At every corner of a bench cabinet, three 20 mm square tubes with 17 mm bores meet at right angles, and this piece joins them with its outer faces flush with theirs. Tooling money allows one design for all eight places, left and right, top and bottom. From the centre of the 20 mm joint, each tube starts 10 mm out. A soft door gasket seals across the front face, which must continue the tubes' plane; at the four lower places a 12 mm round rubber foot is stuck centrally underneath and needs locating. The worst tube brings 167 N downwards and a bending moment of 4,300 N·mm. The joint must be airtight from -20 to +70 °C, and 24,000 pieces are used a year.

With 24,000 a year and three hollow legs, this is an injection moulding with slides, in PA6-GF30.

A 20 mm cube carries three legs, 25 mm long and 16.4 mm square at the root. Two crush ribs a side measure 17.08 mm across, so they centre the 17 mm bore. Between them a gap of 0.3 to 0.5 mm is left for adhesive sealant, which carries the load and closes the joint. The legs are cored to walls of 1.6 to 2 mm. At the root the bending stress is about 4,300 / 495 = 9 MPa.

One leg's core runs on into the cube, which would otherwise be a solid lump. Two faces have a 13 mm square recess, 2 mm deep. Either can face down to locate the foot, so the same piece turns to suit left and right. The gasket's face has no recess and no draft, and so stays in plane with the tubes.

The part in FreeCAD (millimetres):

```python
"""Body corner."""

from math import radians, tan

import FreeCAD as App
import Part
from FreeCAD import Vector

DRAFT = 0.5
TUBE = 20
WALL = 1.5
BORE = TUBE - 2 * WALL
RECESS, RECESS_DEPTH = 13, 2
LEG, LEG_LENGTH, LEG_BORE, CORE_FLOOR = 16.4, 25, 12.8, 2.5
RIB_ROOT, RIB_TIP, RIB_PITCH, RIB_LEAD, PRESS = 1.6, 1, 9, 2, 0.08  # crush ribs
X, Y, Z = Vector(1, 0, 0), Vector(0, 1, 0), Vector(0, 0, 1)


def rectangle(width, across, z):
    """A centred rectangle at height z"""
    x, y = width / 2, across / 2
    return Part.makePolygon([Vector(-x, -y, z), Vector(x, -y, z), Vector(x, y, z), Vector(-x, y, z), Vector(-x, -y, z)])


def rounded_square(side, radius, z):
    """A centred square with round corners at height z"""
    flat = side / 2 - radius
    edges = []
    for angle in (0, 90, 180, 270):
        line = Part.makeLine(Vector(side / 2, -flat, z), Vector(side / 2, flat, z))
        arc = Part.makeCircle(radius, Vector(flat, flat, z), Z, 0, 90)
        edges += [edge.rotated(Vector(0, 0, 0), Z, angle) for edge in (line, arc)]
    return Part.Wire(edges)


def tapered_block(side, z, amount):
    """A square block from height z, up or down by amount, that narrows by the draft"""
    end = side - 2 * abs(amount) * tan(radians(DRAFT))
    return Part.makeLoft([rectangle(side, side, z), rectangle(end, end, z + amount)], True, True)


def corner_leg():
    """A hollow leg on z = 0. Two crush ribs a side centre it in the tube, and adhesive between them carries the load"""
    sections = [
        rectangle(width, across, z)
        for z, width, across in ((0, RIB_ROOT, BORE + PRESS), (LEG_LENGTH - RIB_LEAD, RIB_TIP, BORE + PRESS), (LEG_LENGTH, RIB_TIP, LEG - 1))
    ]
    rib = Part.makeLoft(sections, True, True).translated(Vector(RIB_PITCH / 2, 0, 0))
    ribs = [rib.rotated(Vector(0, 0, 0), Z, angle) for angle in (0, 90, 180, 270)]
    leg = tapered_block(LEG, 0, LEG_LENGTH).multiFuse(ribs)
    return leg.cut(tapered_block(LEG_BORE, LEG_LENGTH, -LEG_LENGTH)).removeSplitter()


def on_side(shape, way):
    """The shape moved from z = 0 to the cube's face on that side"""
    return shape.transformed(App.Placement(way * (TUBE / 2), App.Rotation(Z, way)).toMatrix())


legs = [X, Y, Z]
recesses = [-X, -Z]

corner = Part.makeBox(TUBE, TUBE, TUBE, Vector(-TUBE / 2, -TUBE / 2, -TUBE / 2))
leg = corner_leg()
corner = corner.multiFuse([on_side(leg, way) for way in legs]).removeSplitter()

# the upright leg's core goes on into the cube
side = LEG_BORE - 2 * LEG_LENGTH * tan(radians(DRAFT))
corner = corner.cut(tapered_block(side, TUBE / 2, CORE_FLOOR + RECESS_DEPTH * (-Z in recesses) - TUBE))

inset = RECESS_DEPTH * tan(radians(4 * DRAFT))
recess = Part.makeLoft([rounded_square(RECESS, 1, 0), rounded_square(RECESS - 2 * inset, 1 - inset, -RECESS_DEPTH)], True, True)
for way in recesses:
    corner = corner.cut(on_side(recess, way))

result = corner.removeSplitter()
Part.show(result)
```
